Two guard walls with large windows shield a robot cell. Each wall is a welded frame with sheet on its outside. This part is the upright at a wall's free end; the same piece must serve both walls.

All heights are from the shop floor:
- The wall's sheet runs from 122 to 2,115 mm, and the upright ends level with it.
- Three horizontal rails butt against its side, centred at 142, 880 and 2,095 mm. Each is 50 mm deep across the wall and 40 mm high.
- The sheet is fixed to its outer face and must lie flat over post and rails.
- The top end is open to view and takes a standard push-in cap.
- A person may push on the top with 500 N. The wall is held to the cabinet at the lower two rails only.
- 300 are needed a year.

The post stands free above the middle rail, so the push at the top decides its section. I use 50 x 40 x 3 mm tube in S235, with the 50 mm across the wall. That matches the rails' depth, so the sheet lies flat, and puts the stiffer way against the push.

From the middle rail's upper edge to the top are 1,215 mm. One post alone then sees 500 x 1,215 / 6,460 mm³ = 94 MPa. The two lower rails hold it 738 mm apart, and it bends between them too, so its top moves by 500 x 1,215² x (1,215 + 738) / (3 x 210,000 x 161,500) = 14 mm, and further if the rails give. That is springy but well under the steel's 235 MPa; the bolted joints at the rails are still to be tested.

It is sawn square at both ends, 1,993 mm long, and has no holes. The rails are welded to its plain side, so there is no left or right version, and one saw stop serves both walls. The open top takes a stock cap for this tube.

The model, in build123d:

```python
"""End post. Its lower end is at z = 0, which is 122 mm above the floor; x runs across the wall."""

import math
from collections import namedtuple
from build123d import *

X, Y, Z = Vector(1, 0, 0), Vector(0, 1, 0), Vector(0, 0, 1)
CUT = Mode.SUBTRACT
PITCH = {3: 0.5, 4: 0.7, 5: 0.8, 6: 1, 8: 1.25, 10: 1.5, 16: 2}
TAP_DRILL = {3: 2.5, 4: 3.3, 5: 4.2, 6: 5, 8: 6.8, 10: 8.5, 16: 14}
CLEARANCE = {3: 3.4, 4: 4.5, 5: 5.5, 6: 6.6, 8: 9, 10: 11, 16: 17.5}
WORLD = Location()


def seat(at, way, across=None):
    """A place whose z points along way."""
    return Location(Plane(at, x_dir=across or (Y if abs(way.X) > 0.9 else X), z_dir=way))


CAB_HALF = 480
CAB_DEEP = 1065
WALL_BOTTOM, WALL_TOP, WALL_GAP, WALL_TUBE, SKIN, MID_RAIL = 122, 2115, 62, (50, 40, 3), 2, 880
WALL_X, WALL_Y = -CAB_HALF - WALL_GAP, CAB_DEEP + WALL_GAP  # inner faces
SIDE_POSTS, REAR_POSTS = (-260, 750), (440, -490)  # the free end, then the end at the column
WALL_BOLT_Z = (WALL_BOTTOM + WALL_TUBE[1] / 2, MID_RAIL)
SIDE_BOLTS = (200, 700)
REAR_BOLTS = (-390, 390)
KEY_HOLE = 20
SIDE_SKIN_AT = seat((WALL_X - WALL_TUBE[0] - SKIN, 0, 0), X)  # x runs back along the wall, y up, z into the cell
REAR_SKIN_AT = seat((0, WALL_Y + WALL_TUBE[0] + SKIN, 0), -Y)
WALL_OUT = WALL_TUBE[0] + SKIN
WALL_HOLES = [skin * seat((u, z, 0), -Z) for skin, along in ((SIDE_SKIN_AT, SIDE_BOLTS), (REAR_SKIN_AT, REAR_BOLTS)) for u in along for z in WALL_BOLT_Z]
Holes = namedtuple("Holes", "kind d depth places")


def lowered(places, by):
    return [p * Pos(0, 0, -by) for p in places]


def seen_from(frame, holes, only=slice(None)):
    """The same holes for a piece that stands at frame."""
    return holes._replace(places=[frame.inverse() * p for p in holes.places[only]])


def bore(*groups):
    tools = []
    for kind, d, depth, places in groups:
        steps = [(d, depth)] + [(TAP_DRILL.get(d), depth + 2 * PITCH.get(d, 0))] * (kind == "tap")  # a tap's drill goes deeper
        tools += [p * Solid.make_cylinder(wide / 2, deep, Plane.XY.offset(-deep)) for wide, deep in steps for p in places]
    if tools:
        add(tools, mode=CUT)


def outline(circles, inset=0):
    """The face inside a belt laid anticlockwise round circles (x, y, radius); a negative radius presses in from outside."""
    rounds, runs, edges = [(Vector(x, y), r - inset) for x, y, r in circles], [], []
    for (a, ra), (b, rb) in zip(rounds, rounds[1:] + rounds[:1]):
        runs.append(math.atan2((b - a).Y, (b - a).X) - math.acos((ra - rb) / (b - a).length))
    rim = lambda k, t: rounds[k][0] + Vector(math.cos(t), math.sin(t)) * rounds[k][1]
    for k, (_, r) in enumerate(rounds):
        start, end = runs[k - 1], runs[k]
        sweep = (end - start) % math.tau if r > 0 else -((start - end) % math.tau)
        edges += [Edge.make_three_point_arc(rim(k, start), rim(k, start + sweep / 2), rim(k, end)), Edge.make_line(rim(k, end), rim((k + 1) % len(rounds), end))]
    return Face(Wire(edges))


def oblong(x0, x1, y0, y1, r):
    return [(x1 - r, y0 + r, r), (x1 - r, y1 - r, r), (x0 + r, y1 - r, r), (x0 + r, y0 + r, r)]


def centred(wide, high, r):
    return oblong(-wide / 2, wide / 2, -high / 2, high / 2, r)


def slab(circles, z0, z1, at=WORLD, inset=0, mode=Mode.ADD):
    extrude(at * Pos(0, 0, z0) * outline(circles, inset), z1 - z0, dir=Plane(at).z_dir, mode=mode)


def tube(wide, high, wall, z0, z1):
    slab(centred(wide, high, 2 * wall), z0, z1)
    slab(centred(wide, high, 2 * wall), z0, z1, inset=wall, mode=CUT)


DEEP, WIDE = WALL_TUBE[:2]
SIDE_X, REAR_Y = WALL_X - DEEP / 2, WALL_Y + DEEP / 2
BAR_LONG = {"end post": WALL_TOP - WALL_BOTTOM, "column post": WALL_TOP - WALL_BOTTOM - WIDE, "side rail": SIDE_POSTS[1] - SIDE_POSTS[0] - WIDE,
            "rear rail": REAR_POSTS[0] - REAR_POSTS[1] - WIDE,
            "side top rail": WALL_Y + DEEP - SIDE_POSTS[0] - WIDE / 2 - 3, "rear top rail": REAR_POSTS[0] - WIDE / 2 - WALL_X}


def side_bar(z):
    return seat((SIDE_X, SIDE_POSTS[0] + WIDE / 2, z), Y, X)


def rear_bar(z):
    return seat((REAR_POSTS[0] - WIDE / 2, REAR_Y, z), -X, -Y)


SPACER_FACES = lowered(WALL_HOLES, WALL_OUT)
RAIL_HOLES = [Holes("drill", KEY_HOLE, WALL_TUBE[2], lowered(WALL_HOLES, SKIN)), Holes("drill", CLEARANCE[10], WALL_TUBE[2], [p * Rot(180, 0, 0) for p in SPACER_FACES])]
BAR_HOLES = {"side rail": [seen_from(side_bar(WALL_BOLT_Z[0]), h, slice(0, 4, 2)) for h in RAIL_HOLES],
             "rear rail": [seen_from(rear_bar(WALL_BOLT_Z[0]), h, slice(4, 8, 2)) for h in RAIL_HOLES]}
name = "end post"

with BuildPart() as bar:
    tube(*WALL_TUBE, 0, BAR_LONG[name])
    bore(*BAR_HOLES.get(name, ()))

result = bar.part
```
